A soft band has to tie the wearer's right calf, up to 420 mm round, to a walking trainer's shank; at the knee's peak of 120 N m it sees about 630 N fore and aft. Its centre on the outside of the leg is 190 mm below the knee, where it passes through a 3 mm gap between a cover and a bracket with a 52 mm flat and 54 mm height. Four 8 mm spacers cross that gap, 40 mm apart fore and aft and 28 mm apart up the leg. On the inside of the leg it carries a light sleeve that spans 128 to 302 mm below the knee. A helper opens and closes it with one hand. 50 a year.

I run the cloth round leg and bracket together. The pull then goes straight from calf to bracket, and no seam, glue or hole carries it.

It is padded fabric, 3 mm thick to fill the gap and 54 mm wide like the bracket, cut flat. It starts on the inside of the leg, passes behind it and through the gap, and comes round the front to close on its own start by hook and loop. The strip is about 585 mm long. Closed to 465 mm inside, which takes in the leg and the bracket, it laps by some 108 mm, so smaller and larger calves both close.

Four 8.2 mm holes let the spacers through without load. From the bracket both ends slope down by one in five. The inner side therefore lies about 40 mm lower, near the middle of the sleeve, and this slope makes the cuff right-handed.

The model, in build123d:

```python
"""Right calf cuff, closed as worn.

The origin is the middle of its starting end, on the inside of the leg and 229 below the knee. There X points to the rear, Y down the leg and Z toward the leg.
"""

import math
from build123d import *

RIGHT = -1
DOWN = (Align.CENTER, Align.CENTER, Align.MAX)
GUIDE_Y = {"thigh": 26, "shank": 20}
CUFF_X = {"thigh": (236, 264), "shank": (176, 204)}
CUFF_T = 3
CUFF_FLAP = 75
THIGH_TONGUE, THIGH_FLAP = 88, 26  # the thigh cuff laps further at both ends, and closes on a thigh of 600 round
CUFF = {"thigh": (76, 64, 47, 2, 54, 0.4), "shank": (54, 52, 40, 49, 50, 0.2)}  # height, outer flat, radius, flat, radius, droop


def bore(d, depth):
    Cylinder(d / 2, depth, align=DOWN, mode=Mode.SUBTRACT)


SPACER_D = 8


def bend_length(bend, radius, thick):
    return math.radians(abs(bend)) * (radius + thick / 2)


def along_bend(bend, radius, slope, thick, share=1):
    middle = thick + radius if bend > 0 else -radius
    return Pos(0, bend_length(bend, radius, thick) * slope * share, middle) * Rot(0, -bend * share, 0) * Pos(0, 0, -middle)


def strap_places(thick, rows):
    """Where each row starts, and where the last one ends."""
    places = [Location()]
    for run, _, bend, radius, slope in ((*row, 0)[:5] for row in rows):
        places.append(places[-1] * Pos(run, run * slope) * along_bend(bend, radius, slope, thick))
    return places


def strap(width, thick, rows, holes=()):
    """holes: (row, x, y, diameter)."""
    places = strap_places(thick, rows)
    with BuildPart() as band:
        for k, (run, wide, bend, radius, slope) in enumerate((*row, 0)[:5] for row in rows):
            face = Face(Wire.make_polygon([(0, width / 2), (0, -width / 2), (run, run * slope - wide / 2), (run, run * slope + wide / 2)]))
            extrude(face.moved(places[k]), amount=thick, dir=Plane(places[k]).z_dir)
            width, start = wide, places[k] * Pos(run, run * slope)
            section = Face(Wire.make_polygon([(0, -width / 2, 0), (0, width / 2, 0), (0, width / 2, thick), (0, -width / 2, thick)]))
            if bend and slope:
                loft([section.moved(start * along_bend(bend, radius, slope, thick, f / 8)) for f in range(9)])
            elif bend:
                hinge = Axis((0, 0, thick + radius if bend > 0 else -radius), (0, -math.copysign(1, bend), 0))
                add(Solid.revolve(section, abs(bend), hinge).moved(start))
        for k, x, y, d in holes:
            with Locations(places[k] * Pos(x, y, thick)):
                bore(d, thick)
    return band.part


CUFF_BACK = {"thigh": 4, "shank": 3}  # the row that lies on the bracket


def cuff_strap(link, side):
    """It starts on the inside of the leg, passes behind it and between bracket and cover, and comes round the front to close on its own start by hook and loop."""
    height, outer, near, middle, far, droop = CUFF[link]
    inner, lap, droop = outer + 2 * (near - far), CUFF_T + 0.2, side * droop
    rows = [(inner, height, 0, 0), (0.1, height, 90, far, droop), (middle, height, 90, near, droop), (outer, height, 0, 0),
            (0.1, height, 90, near, -droop), (middle + lap, height, 90, far, -droop), (inner, height, 0, 0)]
    if link == "thigh":
        rows = [(1, height, THIGH_TONGUE, far - lap, -droop), *rows, (0.1, height, 90, far + lap, droop), (middle, height, THIGH_FLAP, near + lap, droop)]
    else:
        rows.append((0.1, height, CUFF_FLAP, far + lap, droop))
    return height, CUFF_T, [*rows, (4, height, 0, 0)], cuff_holes(link, CUFF_BACK[link], SPACER_D + 0.2)


def cuff_holes(link, row, d):
    middle, spread = CUFF[link][1] / 2, (CUFF_X[link][1] - CUFF_X[link][0]) / 2
    return [(row, middle + a * GUIDE_Y[link], b * spread, d) for a in (1, -1) for b in (1, -1)]


result = strap(*cuff_strap('shank', RIGHT))
```
